Each boot of a toy robot has a sunk band on its flanks, between the sole and a round ankle boss, that should look like metal. This trim fills the band on the side toward the robot's left, on both feet, so 120,000 are needed a year. Measure from the boss's centre, 42.5 mm above the floor. The band lies 2.6 mm under the sole's skin. The sole's upper edge runs 49 mm above the floor at the toe, 68.5 mm ahead; 11.5 mm from 30 ahead to 13 behind; and 22 mm at the heel. The boss is about 20 mm in radius where it meets the band. Over the top of the foot, a raised instep 24 mm wide begins 47 mm ahead. Two 3.1 mm holes pierce the boot, 42 ahead at 32 mm height and 19 behind at 20 mm. A mirrored trim meets this one at the boot's mid-plane. It carries no load, but small fingers will pick at it.

Paint straight on the boot would need a mask along a long curved edge. A separate ABS trim is painted by itself, 15 µm thick, and gives a sharp border.

It is moulded as a 1.2 mm skin that follows the boot with a 0.1 mm gap. That leaves its lower edge sheltered, 1.3 mm below the sole's surface. The upper edge stands 1.3 mm proud of the boot and relies on the bond.

Two 3 mm pegs, 4 mm long, enter the holes and are bonded with solvent. They also fix the position, so the edge can keep an even 0.25 mm from the sole. Solid pegs would be 3 mm thick on a 1.2 mm skin that bears only about 0.7 mm without a sink mark, so a dimple would show in the paint over each. Each peg is therefore cored from its tip to the skin's underside. The core narrows from 1.8 to 1.7 mm, for draft, which leaves a wall of 0.6 mm at the tip and about 0.7 mm at the skin.

The upper edge sweeps under the ankle boss and clears it. There the band is narrowest, about 7 mm. At the mid-plane the trim stops 0.1 mm short, so two trims never push each other off.

The part in CadQuery (millimetres):

```python
"""Foot trim left.

The origin is on the floor, in the boot's mid-plane (the seam), 9 mm ahead of the boss's centre. X runs backward, Y up, Z to the robot's left.
"""

import math
import cadquery as cq

draft = 0.8  # degrees, on posts and cores
skin_draft = 1.5
trim_gap, trim_t = 0.1, 1.2
peg_d = 3.0
peg_depth = 4.0
peg_core_d = 1.8  # at the tip; it leaves the peg a wall too thin to sink the painted skin
far = 70.0  # beyond any shell
boot_rows = ((2, -70, 48, 40.5, 40.5, 3), (6, -73, 50.5, 42, 42, 3), (14, -75, 50.5, 42, 42, 3), (22, -74.5, 50, 41.5, 41.5, 3),
             (32, -71, 49, 37.5, 37.5, 3),
             (40, -66, 47, 31.5, 31.5, 3), (47.5, -59.5, 37, 25, 25, 3), (53, -50, 18, 17.5, 17.5, 2.8), (57, -37, -2, 8, 8, 2.4))
boot_step = 2.6
sole_edge = ((-85, 49), (-59.5, 49), (-50, 41), (-44, 28), (-37, 25.5), (-32, 21), (-27, 13), (-21, 11.5), (22, 11.5), (33, 14), (38, 20),
             (46, 21.5), (60, 22))
trim_edge = ((60, 39.5), (42, 39), (37, 31), (28, 26), (22, 21.5), (9, 19), (-3, 21), (-11, 26), (-20, 29), (-25, 37), (-31, 41),
             (-38.8, 45), (-38.8, 62))
foot_pegs = ((-33, 32), (28, 20))


def tan(degrees):
    return math.tan(math.radians(degrees))


def inset(points, by):
    """The anticlockwise outline moved inward by that much; outward if negative."""
    moved = []
    for a, b, c in zip([points[-1], *points[:-1]], points, [*points[1:], points[0]]):
        n, m = (cq.Vector(p[1] - q[1], q[0] - p[0]).normalized() for p, q in ((a, b), (b, c)))
        shift = (n + m) * (by / (1 + n.dot(m)))
        moved.append((b[0] + shift.x, b[1] + shift.y))
    return moved


def solid_of(faces):
    return cq.Solid.makeSolid(cq.Shell.makeShell(faces)).fix()


def zone(points, z0, z=20.0, z1=46.0, angle=1.0):
    """A prism with draft from z0 up through a half shell; it has the outline at height z."""
    low, high = ([(*p, h) for p in inset(points, (h - z) * tan(angle))] for h in (z0, z1))
    sides = [(low[k - 1], low[k], high[k], high[k - 1]) for k in range(len(low))]
    return solid_of([cq.Face.makeFromWires(cq.Wire.makePolygon(ring, close=True)) for ring in (low, high, *sides)])


def post(at, d, z0, z1, angle=draft):
    """A post or core pin, d across at z0, that grows toward its root at z1."""
    place = cq.Plane(origin=(*at, z0), xDir=(0.8, 0.6, 0), normal=(0, 0, 1))
    return cq.Solid.makeCone(d / 2, d / 2 + (z1 - z0) * tan(angle), z1 - z0).moved(place.location)


def skin_at(form, at):
    """The height of a form's outer surface over a place on the seam."""
    line = cq.Edge.makeLine(cq.Vector(*at, 0), cq.Vector(*at, far))
    return max(v.Z for v in line.intersect(form).Vertices())


def running(steps):
    """The distance run at the start and after each step."""
    run = [0]
    for step in steps:
        run.append(run[-1] + step)
    return run


def span(run, s):
    """The index of the step that s falls in."""
    low, high = 0, len(run) - 1
    while high - low > 1:
        k = (low + high) // 2
        low, high = (k, high) if run[k] <= s else (low, k)
    return low


def between(rows, run, s):
    k = span(run, s)
    t = (s - run[k]) / (run[k + 1] - run[k])
    return tuple(u + (v - u) * t for u, v in zip(rows[k], rows[k + 1]))


def section(a, b, high, fullness, slope, mid=0.0, lean=0.0):
    """Points on half a superellipse that stands on the chord from a to b; its flanks lean in by slope, for draft."""
    middle, half = ((a[0] + b[0]) / 2, (a[1] + b[1]) / 2), math.dist(a, b) / 2
    narrow, fine = min(slope * abs(high), 0.6 * half), []
    for k in range(201):
        c, rise = math.cos(k * math.pi / 200), math.sin(k * math.pi / 200) ** (2 / fullness) if 0 < k < 200 else 0
        out = (1 - narrow * rise / half) * math.copysign(abs(c) ** (2 / fullness), c)
        fine.append((middle[0] + (b[0] - middle[0]) * out, middle[1] + (b[1] - middle[1]) * out + lean * abs(high) * rise, mid + high * rise))
    run = running(math.dist(p, q) for p, q in zip(fine, fine[1:]))
    return [between(fine, run, run[-1] * k / 32) for k in range(33)]


def lofted(sections):
    """The solid under a smooth skin through sections."""
    skin = cq.Face.makeSplineApprox([[cq.Vector(*p) for p in points] for points in sections], tol=0.03, minDeg=3, maxDeg=3)
    edges = skin.Edges()
    tops = [cq.Vertex.makeVertex(*points[len(points) // 2]) for points in (sections[0], sections[-1])]
    ends = [min(range(len(edges)), key=lambda i: edges[i].distance(top)) for top in tops]
    rims = [e for i, e in enumerate(edges) if i not in ends]
    chords = [cq.Edge.makeLine(edges[i].startPoint(), edges[i].endPoint()) for i in ends]
    loops = [[*rims, *chords], *([edges[i], c] for i, c in zip(ends, chords))]
    return solid_of([skin, *(cq.Face.makeFromWires(cq.Wire.assembleEdges(loop)) for loop in loops)])


def steps_of(rows):
    return [math.hypot(b[0] - a[0], max(abs(v - u) for u, v in zip(a[1:5], b[1:5]))) for a, b in zip(rows, rows[1:])]


def faired(rows, count):
    """Rows at even steps, on curves that pass through the given ones and never overshoot them."""
    steps = steps_of(rows)
    run = running(steps)
    rates = [[(v - u) / h for u, v in zip(a, b)] for a, b, h in zip(rows, rows[1:], steps)]
    slopes = [rates[0], *([2 * p * q / (p + q) if p * q > 0 else 0 for p, q in zip(a, b)] for a, b in zip(rates, rates[1:])), rates[-1]]
    out = []
    for i in range(count):
        s = i * run[-1] / (count - 1)
        k = span(run, s)
        t, h = (s - run[k]) / steps[k], steps[k]
        out.append(tuple((1 + 2 * t) * (1 - t) ** 2 * a + t * (1 - t) ** 2 * h * p + t * t * (3 - 2 * t) * b + t * t * (t - 1) * h * q
                         for a, b, p, q in zip(rows[k], rows[k + 1], slopes[k], slopes[k + 1])))
    return out


def offset_rows(rows, depth):
    """The rows of the surface that lies so deep under the given ones."""
    run = [r[0] for r in rows]
    first, last = run[0] + depth, run[-1] - depth
    ball = [(depth * math.sin(t), depth * math.cos(t)) for t in (math.pi * (k / 24 - 0.5) for k in range(25))]
    out = []
    for k in range(241):
        y = first + (last - first) * (1 - math.cos(math.pi * k / 240)) / 2
        near = [(between(rows, run, min(max(y + dy, run[0]), run[-1])), reach) for dy, reach in ball]
        row = (y, max(r[1] + d for r, d in near), *(min(r[i] - d for r, d in near) for i in (2, 3, 4)), *near[12][0][5:])
        out += [row] if min((row[2] - row[1]) / 2, row[3]) > 1.5 else []
    return out


def body(rows, depth, sections=48):
    """The left half of a smooth solid through rows, that far under its skin; it reaches past the seam."""
    fine = offset_rows(faired(rows, 240), depth)
    run = running(steps_of(fine))
    even = [between(fine, run, run[-1] * k / (sections - 1)) for k in range(sections)]
    even = [even[0], *(tuple((u + 2 * v + w) / 4 for u, v, w in zip(*even[k - 1:k + 2])) for k in range(1, sections - 1)), even[-1]]
    past, skin = 1.0, []
    for k, (y, x0, x1, high, _, fullness) in enumerate(even):
        a, b = even[max(k - 1, 0)], even[min(k + 1, sections - 1)]
        steep = min(math.hypot(1, max(abs(b[1] - a[1]), abs(b[2] - a[2])) / (b[0] - a[0])), 4)
        share = k / (sections - 1)
        lean = tan(draft + 0.1) * (1 - 2 * share)
        skin.append(section((x0, y), (x1, y), high + past, fullness, tan(skin_draft) * steep, -past, lean))
    return lofted(skin)


def sole_zone(depth=0.0):
    """Where the white sole and toe cap stand proud of the boot."""
    return zone(inset([(-85, -10), (60, -10), *reversed(sole_edge)], depth), -2)


def make_foot_trim_left():
    boot = body(boot_rows, boot_step)
    pegs = []
    for at in foot_pegs:
        tip = skin_at(boot, at) - peg_depth
        core = post(at, peg_core_d, tip - 0.1, far + 1, -draft)
        pegs.append(post(at, peg_d, tip, far).cut(core))
    return (
        cq.Workplane(obj=body(boot_rows, boot_step - trim_gap - trim_t))
        .intersect(cq.Workplane(obj=zone([(-70, 0), (60, 0), *trim_edge, (-70, trim_edge[-1][1])], trim_gap)))
        .cut(cq.Workplane(obj=body(boot_rows, boot_step - trim_gap).cut(*pegs)))
        .cut(cq.Workplane(obj=sole_zone(-0.25)))
    )


result = make_foot_trim_left()
```
